Each stator tooth needs a cap at both ends of the core to carry its coil round the corner. Radii are from the shaft axis; heights are from the core's end face.

The tooth is 14 mm wide. The coil lies between radius 50.5 and 71 and may rise to 11 mm. A 3 mm hole in the core at radius 75.5, on the tooth's centreline, is free for locating. Slot liners stand 3.5 mm high against both sides of the tooth. The rotor passes at radius 47 and the frame begins at 78.8. Neighbouring teeth stand 30 degrees away, and a 2.6 mm needle must pass between their coils.

The wire is 0.85 mm enamelled copper, 108 turns, pulled tight, and its start must be held. Expect varnish baking and more than 100 °C in service. Quantity: 72,000 a year, preferably from one tool.

Winding tension and heat call for a stiff, heat-resistant resin, so I mould PPS with 40% glass. One shape serves both ends of the tooth.

A saddle 14 wide and 4.5 high lifts the wire above the liners. Its top edges have a 2.5 radius, about three wire diameters, to spare the enamel. Two cheeks, 1.8 thick at the foot and 11 high, hold the coil: the inner is 21.5 wide, the outer 37. Both leave a gap to the next cap, and the inner one stays outside the rotor's path.

A 2.9 peg, 2.5 long, on a tab behind the outer cheek fits the hole in the core and stops the cap from sliding inward. The saddle is hollow underneath, with 1.8 walls, so that it has no thick lump to sink. A groove 1.5 wide and 5 deep in the outer cheek holds the start of the wire. Upright faces have 1 or 2 degrees of draft.

The part in CadQuery (millimetres):

```python
"""Insulator. Caps one end of a tooth, between two liners: a round-edged saddle for the wire, two cheeks, and a peg in the yoke. x is the radius."""

import cadquery as cq

DRAFT_OUT, DRAFT_IN, CAST_FILLET = 1, 2, 0.8
TOOTH_W = 14
SHOE_R = 50.5
YOKE_R = 71
LINER_T = 0.3
LINER_PLAY = 0.05
LINER_IN = LINER_PLAY + LINER_T
SADDLE_H, SADDLE_R, CHEEK_T, CHEEK_H, CHEEK_W = 4.5, 2.5, 1.8, 11, (21.5, 37)
PEG_R, PEG_HOLE_D, PEG_PLAY, PEG_L, PEG_TAB_W, START_W, START_L = 75.5, 3, 0.1, 2.5, 5, 1.5, 5
COIL_Y = TOOTH_W / 2 + LINER_IN


def rounded_rect(length, width, radius):
    return cq.Sketch().rect(length, width).vertices().fillet(radius)


def pocket(sketch, x, depth, angle):
    """The steel that cores a pocket: it stands on z = 0, drafted, with its far edge rounded."""
    return (
        cq.Workplane("XY", origin=(x, 0, 0))
        .placeSketch(sketch)
        .extrude(depth, taper=angle)
        .faces(">Z")
        .edges()
        .fillet(CAST_FILLET)
    )


inner, outer = SHOE_R - LINER_PLAY - CHEEK_T / 2, YOKE_R + LINER_PLAY + CHEEK_T / 2

saddle = cq.Sketch().trapezoid(TOOTH_W, SADDLE_H, 90 - DRAFT_OUT).vertices(">Y").fillet(SADDLE_R)
part = cq.Workplane("YZ", origin=(inner, 0, SADDLE_H / 2)).placeSketch(saddle).extrude(outer - inner)

for x, width in zip((inner, outer), CHEEK_W):
    cheek = (
        cq.Workplane("XY", origin=(x, 0, 0))
        .placeSketch(rounded_rect(CHEEK_T, width, 0.6))
        .extrude(CHEEK_H, taper=DRAFT_OUT)
    )
    part = part.union(cheek)

tab_l = PEG_R + PEG_HOLE_D / 2 + 0.5 - outer
tab = (
    cq.Workplane("XY", origin=(outer + tab_l / 2, 0, 0))
    .placeSketch(rounded_rect(tab_l, PEG_TAB_W, 0.6))
    .extrude(CHEEK_T, taper=DRAFT_OUT)
)
peg = (
    cq.Workplane("XY", origin=(PEG_R, 0, 0))
    .circle((PEG_HOLE_D - PEG_PLAY) / 2)
    .extrude(-PEG_L, taper=DRAFT_IN)
)
part = part.union(tab).union(peg)

hollow = rounded_rect(outer - inner - CHEEK_T - 1, TOOTH_W - 2 * CHEEK_T, 1.5)
part = part.cut(pocket(hollow, (inner + outer) / 2, SADDLE_H - CHEEK_T, DRAFT_IN))

# the groove that holds the start of the wire
groove = (
    cq.Workplane("XY", origin=(outer, COIL_Y, CHEEK_H))
    .rect(2 * CHEEK_T, START_W)
    .extrude(-START_L, taper=DRAFT_IN)
)
part = part.cut(groove)

result = part
```
